An ultrasonic head must look down on panels as they pass along a conveyor, to catch two that stick together. Take the panels' underside and the outer face of the conveyor's side plate as datums. The M12 head stands 360 mm inside that face, with its own face 17 mm up. A second head looks up at it on the same axis, from 23 mm below the panels, and hears the sound that comes through them. Two M5 threads in the side plate lie 5 and 35 mm below the panels, and the plate's top edge is 10 mm above them. On either side of the threads a shaft collar turns, 10 mm proud of the plate; the two leave 36 mm between them. Cleaning staff may lean on the free end with 50 N, and it must spring back. It works in damp air; 60 are built each year.

The hand sets the size, since the sensor weighs next to nothing. A single folded strip reaches over from the side plate. In S235, 30 wide and 8 thick, 50 N at the free end, 380 mm out, gives 19 N m and 59 N/mm², and the end moves about 4 mm and returns. At 4 mm thick the stress would be four times that, close to yield.

The strip is laser-cut, bent once and powder coated. The inside radius is 12 mm, one and a half times the thickness. The bend starts above the side plate's edge, so the leg lies flat on the plate behind two M5 screws in 5.5 mm holes.

The arm's underside is 32 mm above the panels' underside. A hole tapped M12 x 1 takes the head, so its height can be set by turning it, and a nut locks it. The arm ends 20 mm past the sensor's axis.

CAD program (build123d, mm):

```python
"""Sensor bridge.

x runs along the conveyor from the strip's middle, y from the conveyor's middle, z up from the floor.
The side plate's outer face is at y = -440, and the panels' underside at z = 950.
"""

from build123d import *

LOW = (Align.CENTER, Align.CENTER, Align.MIN)
CUT = Mode.SUBTRACT
NY = (0, -1, 0)
DOWN = (0, 0, -1)
CLEAR = {2.5: 2.9, 3: 3.4, 4: 4.5, 5: 5.5, 6: 6.6, 8: 9, 10: 11, 12: 13.5}


def outline(corners, plane=Plane.XY):
    """A polygon. A third number rounds that corner or, if negative, chamfers it."""
    points = []
    for before, corner, after in zip(corners[-1:] + corners[:-1], corners, corners[1:] + corners[:1]):
        here = Vector(corner[:2])
        if len(corner) > 2 and corner[2] < 0:
            points += [here - (Vector(other[:2]) - here).normalized() * corner[2] for other in (before, after)]
        else:
            points.append(here)
    with BuildSketch(plane) as sketch:
        Polygon(*[(p.X, p.Y) for p in points], align=None)
        for u, v, radius in (c for c in corners if len(c) > 2 and c[2] > 0):
            fillet(sketch.vertices().sort_by_distance((u, v, 0))[0], radius)
    return sketch.sketch


def folded(path, t, plane, radii=None):
    """Section of a strip t thick, left of path, with these inside radii (t if not given)."""
    points = [Vector(p) for p in path]
    ways = [(b - a).normalized() for a, b in zip(points, points[1:])]
    left = [Vector(-w.Y, w.X) for w in ways]
    face, back = [(*path[0], 0)], [(*tuple(points[0] + left[0] * t)[:2], 0)]
    for k, radius in enumerate(radii or [t] * (len(path) - 2)):
        inward = ways[k].cross(ways[k + 1]).Z > 0
        mitre = points[k + 1] + (left[k] + left[k + 1]) * (t / (1 + left[k].dot(left[k + 1])))
        face.append((*path[k + 1], radius + t * inward))
        back.append((mitre.X, mitre.Y, radius + t * (not inward)))
    return outline(face + [path[-1], tuple(points[-1] + left[-1] * t)[:2]] + back[::-1], plane)


def boss(points, way, d, length, mode=Mode.ADD):
    with Locations(*[Plane(p, z_dir=way).location for p in points]):
        Cylinder(d / 2, length, align=LOW, mode=mode)


def drill(points, way, d, depth):
    if points:
        boss(points, way, d, depth, CUT)


LINE_WIDTH, CHEEK = 860, 10
OUTSIDE = LINE_WIDTH / 2 + CHEEK
SENSOR_Y = -80
BRIDGE_Z = 990
BRIDGE_T = 8
BRIDGE_SCREWS = (915, 945)

with BuildPart() as bridge:
    extrude(folded([(SENSOR_Y + 20, BRIDGE_Z), (-OUTSIDE - BRIDGE_T, BRIDGE_Z), (-OUTSIDE - BRIDGE_T, BRIDGE_SCREWS[0] - 12)], BRIDGE_T,
                   Plane.YZ, (1.5 * BRIDGE_T,)), 15, both=True)
    drill([(0, -OUTSIDE, z) for z in BRIDGE_SCREWS], NY, CLEAR[5], BRIDGE_T)
    drill([(0, SENSOR_Y, BRIDGE_Z)], DOWN, 12, BRIDGE_T)

result = bridge.part
```
